Connect a drive shaft to a track sprocket. Peak torque is 220 N m, in both directions, with shocks from kerbs.

Everything is measured along the shaft from the hull wall. The shaft's end is 35 mm in diameter from a square shoulder at 66 mm to its tip at 121.5 mm. The shoulder is 2 mm high. A 10 × 8 × 50 mm key is centred at 93 mm and stands 3 mm proud. A 50 mm washer with a screw in the shaft's end must clamp this piece against the shoulder.

The sprocket is a flat plate, 20 mm thick and centred at 102 mm, with a 60.3 mm bore and four 11 mm holes on an 88 mm circle. It wears, and has to come off outward while this piece stays on the shaft. A bearing housing ends at 62 mm. The track's guide horns pass 87 mm from the axis.

Wet and muddy. Yearly need: 120.

Separating hub and sprocket lets the worn plate come off with four screws. The hub is turned from C45, broached for the key and zinc plated.

Torque enters through the key: 220 N m at 17.5 mm is 12.6 kN. On 3 mm of height and the key's 40 mm of straight flank that is 105 MPa, which C45 takes without bruising.

A flange 110 mm across and 14 mm thick ends at 92 mm and backs the sprocket. Four holes in it are tapped M10, so the screws go in from outside. It stays 32 mm inside the path of the guide horns.

The sprocket centres on the 60 mm barrel with 0.15 mm of play a side. The barrel runs from 66 to 122 mm, 0.5 mm past the shaft's tip, so the washer presses on the hub and holds it against the shoulder.

CAD program (build123d, mm):

```python
"""Sprocket hub."""

import math
from build123d import *

HULL_W = 420
TRACK_X = 312
MID = TRACK_X - HULL_W / 2  # from the wall to the middle of the track
SPROCKET_T = 20
SHAFT_END_D = 35
HUB_FROM, HUB_TO, HUB_D, HUB_PCD = 66, 122, 60, 88


def outline(points, plane=Plane.XY):
    """A face through (x, y) corners; a third number rounds that corner or, if negative, chamfers it."""
    spots, corners = [Vector(*p[:2]) for p in points], []
    for k, (spot, point) in enumerate(zip(spots, points)):
        size = point[2] if len(point) > 2 else 0
        back, on = (spots[k - 1] - spot).normalized(), (spots[(k + 1) % len(spots)] - spot).normalized()
        angle = math.radians(back.get_angle(on)) / 2
        if size > 0:
            corners.append([spot + back * size / math.tan(angle), spot + (back + on).normalized() * size * (1 / math.sin(angle) - 1), spot + on * size / math.tan(angle)])
        else:
            corners.append([spot - back * size, spot - on * size] if size else [spot])
    edges = []
    for corner, following in zip(corners, corners[1:] + corners[:1]):
        if len(corner) > 1:
            edges.append((Edge.make_three_point_arc if len(corner) == 3 else Edge.make_line)(*corner))
        if (following[0] - corner[-1]).length > 1e-6:
            edges.append(Edge.make_line(corner[-1], following[0]))
    return plane * Face(Wire(edges))


def half(points):
    """Half section of a round piece, as (diameter, z) corners."""
    return outline([(p[0] / 2, *p[1:]) for p in points], Plane.XZ)


def polar(radius, angle):
    return radius * math.cos(math.radians(angle)), radius * math.sin(math.radians(angle))


def circle(diameter, count, start=0):
    return [polar(diameter / 2, start + 360 * k / count) for k in range(count)]


HUB_BOLTS = circle(HUB_PCD, 4, 45)

face = MID - SPROCKET_T / 2
with BuildPart() as hub:
    revolve(half([(SHAFT_END_D, HUB_FROM, -0.4), (HUB_D, HUB_FROM, -1), (HUB_D, face - 14), (110, face - 14, -1), (110, face), (HUB_D, face), (HUB_D, HUB_TO, -1), (SHAFT_END_D, HUB_TO, -0.8)]), Axis.Z)
    Box(SHAFT_END_D / 2 + 3.3, 10, HUB_TO, align=(Align.MIN, Align.CENTER, Align.MIN), mode=Mode.SUBTRACT)
    with Locations(*HUB_BOLTS):
        Hole(10 / 2)

result = hub.part
```
